- The bumper ring of a toy quadcopter is a channel, open downward, with a string of lamps in it. This piece shuts one quarter of it, from the middle of one side to the middle of the next.
- Heights are from the floor that the craft stands on. The channel's edge lies at 8 mm; there the ring is 7.6 wide and its walls are 0.7.
- Ring's middle line: sides of radius 1200, 121.2 from the craft's centre at their middles; corners of radius 65. A quarter is 212 long.
- Screw bosses, 2.9 across, end at 8 mm high, at 6.6, 106 and 205 along the quarter. Screws 1.4 x 5, heads 2.7 x 1.15.
- The lamp wire's underside is at 9.1 and must not drop out of its forks. These are 0.7 thick and hang down to 8.7, at 30.2, 72.6, 136.1 and 178.5 along the quarter, clockwise as seen from above. The lamps, 2.6 long, hang down to 8.9, the first at 13.2 and the others every 26.5.
- Takes wall bumps and 1 m drops of a 100 g craft. Keep 4 mm off the floor.
- 400,000 a year.

A thin strip that is knocked against walls should bend and come back, so it is PP, moulded with a 0.7 mm skin. The underside is rounded and 3.2 mm deep, which ends 4.8 mm above the floor and leaves no sharp edge at the bumper.

Four cross ribs rise into the channel. They are 6.0 wide in a 6.2 channel, so they locate the cover sideways, and their tops stop 0.15 below the lamp wire to keep it in its forks. Their upper corners slope, to find the channel in assembly.

The screws pass through solid pads. Each head is sunk 0.75 mm below the skin, with 1.3 mm of plastic under it. The end screws sit close to the ends, where a loose edge would show against the next cover. Each end stops 0.1 short of the quarter, so that neighbours don't push each other off.

The part in CadQuery (millimetres):

```python
"""Ring cover."""

import cadquery as cq
from math import asin, cos, degrees, radians, sin, sqrt, tan

WALL = 0.7
SEAM = 8
RIB_DRAFT = 0.6
RIB = 0.8
RING_ACROSS, RING_W, RING_BOTTOM = 250, 7.6, 4.8
RING_SIDE_R, RING_CORNER_R = 1200, 65  # on the middle line
RING_MID = (RING_ACROSS - RING_W) / 2
COVER_GAP, RING_SCREW_SEAT = 0.2, 6.7
RING_SCREWS_AT, RING_RIBS_AT = (0.25, 4, 7.75), (1.2, 2.8, 5.2, 6.8)  # along a cover, in lamp pitches
SCREW_HEAD = 2.7
CLEAR = 1.6
HEAD_ROOM = 0.3
SPIGOT_PLAY = 0.1
LEAD_IN = 0.3
KEEPER_GAP = 0.15
STRING_LAMPS = 32
STRING_Z = 9.1


def slope(angle):
    return tan(radians(angle))


def polar(radius, angle):
    return cq.Vector(radius * cos(radians(angle)), radius * sin(radians(angle)), 0)


def peg(place, d, start, end, draft=RIB_DRAFT):
    """A drafted round, d across at height start and narrower toward height end."""
    height = end - start
    cone = cq.Solid.makeCone(d / 2, d / 2 - height * slope(draft), height, cq.Vector(0, 0, start), cq.Vector(0, 0, 1))
    return cq.Workplane(obj=cone.moved(place))


def rib(x, y, length, width, start, end, draft=RIB_DRAFT):
    """A drafted block, length by width at height start and narrower toward height end."""
    plane = cq.Plane(origin=(x, y, start), xDir=(1, 0, 0), normal=(0, 0, end - start))
    return cq.Workplane(plane).rect(length, width).extrude(abs(end - start), taper=draft)


def web(corners, width=RIB):
    """An upright rib with these corners of x and z, width thick at its top."""
    heights = [z for _, z in corners]
    root, tip = min(heights), max(heights)
    more = 2 * (tip - root) * slope(RIB_DRAFT)
    plate = cq.Workplane("XZ").polyline(corners).close().extrude(width, both=True)
    return plate.intersect(rib(0, 0, RING_ACROSS, width + more, root, tip))


def ring_line():
    """A quarter of the ring's middle line, clockwise from +y to +x: centre, radius, start angle and sweep of each arc."""
    reach, back = RING_SIDE_R - RING_CORNER_R, RING_SIDE_R - RING_MID
    centre = (sqrt(2 * reach ** 2 - back ** 2) - back) / 2
    side = degrees(asin(centre / reach))
    return [
        (cq.Vector(0, -back, 0), RING_SIDE_R, 90, side),
        (cq.Vector(centre, centre, 0), RING_CORNER_R, 90 - side, 90 - 2 * side),
        (cq.Vector(-back, 0, 0), RING_SIDE_R, side, side),
    ]


def round_the_ring(*radii):
    """A round section, or a hollow one of two radii, turned along each arc of the ring."""
    height = SEAM - RING_BOTTOM
    middle = RING_BOTTOM + (RING_W ** 2 / 4 + height ** 2) / (2 * height)
    body = cq.Workplane()
    for centre, radius, start, sweep in ring_line():
        out = polar(1, start)
        plane = cq.Plane(origin=centre + out * radius + cq.Vector(0, 0, middle), xDir=out, normal=out.cross(cq.Vector(0, 0, 1)))
        section = cq.Workplane(plane)
        for r in radii:
            section = section.circle(r)
        part = section.revolve(sweep, (-radius, 0, 0), (-radius, -1, 0))
        body = body.union(part) if body.solids().size() else part
    return body


def on_the_ring(pitches):
    """The place on the ring's middle line so many lamp pitches from the middle of the rear side; x points outward."""
    arcs = ring_line()
    run = pitches * sum(radius * radians(sweep) for _, radius, _, sweep in arcs) / (STRING_LAMPS / 4)
    for centre, radius, start, sweep in arcs:
        length = radius * radians(sweep)
        if run <= length:
            break
        run -= length
    angle = start - degrees(run / radius)
    return cq.Location(centre + polar(radius, angle), cq.Vector(0, 0, 1), angle)


def make_ring_cover():
    """Shuts a quarter of the lamp channel from below. Its cross ribs enter the channel, locate it and keep the lamp string in its forks. Its corner lies on +x."""
    screws, ribs = ([on_the_ring(station) for station in stations] for stations in (RING_SCREWS_AT, RING_RIBS_AT))
    height = SEAM - RING_BOTTOM
    radius = (RING_W ** 2 / 4 + height ** 2) / (2 * height)
    face, top, skin = RING_W / 2 - WALL - SPIGOT_PLAY, STRING_Z - KEEPER_GAP, round_the_ring(radius - WALL / 2)
    half = [(RING_W / 2, RING_BOTTOM), (RING_W / 2, SEAM), (face, SEAM), (face - 0.05, top - LEAD_IN), (face - 0.05 - LEAD_IN, top)]
    cross_rib = web([*half, *((-x, z) for x, z in half[::-1])], WALL)

    middle = (RING_ACROSS + COVER_GAP) / 2
    across = RING_ACROSS - 2 * slope(RIB_DRAFT)
    cover = round_the_ring(radius, radius - WALL).intersect(rib(middle, middle, across, across, SEAM, RING_BOTTOM - 1))

    # Ribs, and pads for the screws
    for place in ribs:
        cover = cover.union(cq.Workplane(obj=cross_rib.val().moved(place)).intersect(skin))
    for place in screws:
        cover = cover.union(peg(place, SCREW_HEAD + HEAD_ROOM + 2 * RIB, RING_BOTTOM, SEAM).intersect(skin))
    for place in screws:
        cover = cover.cut(peg(place, SCREW_HEAD + HEAD_ROOM + 0.05, RING_BOTTOM - 1, RING_SCREW_SEAT))
        cover = cover.cut(peg(place, CLEAR + 0.05, RING_BOTTOM, SEAM + 0.5))
    return cover.rotate((0, 0, 0), (0, 0, 1), -45)


result = make_ring_cover()
```
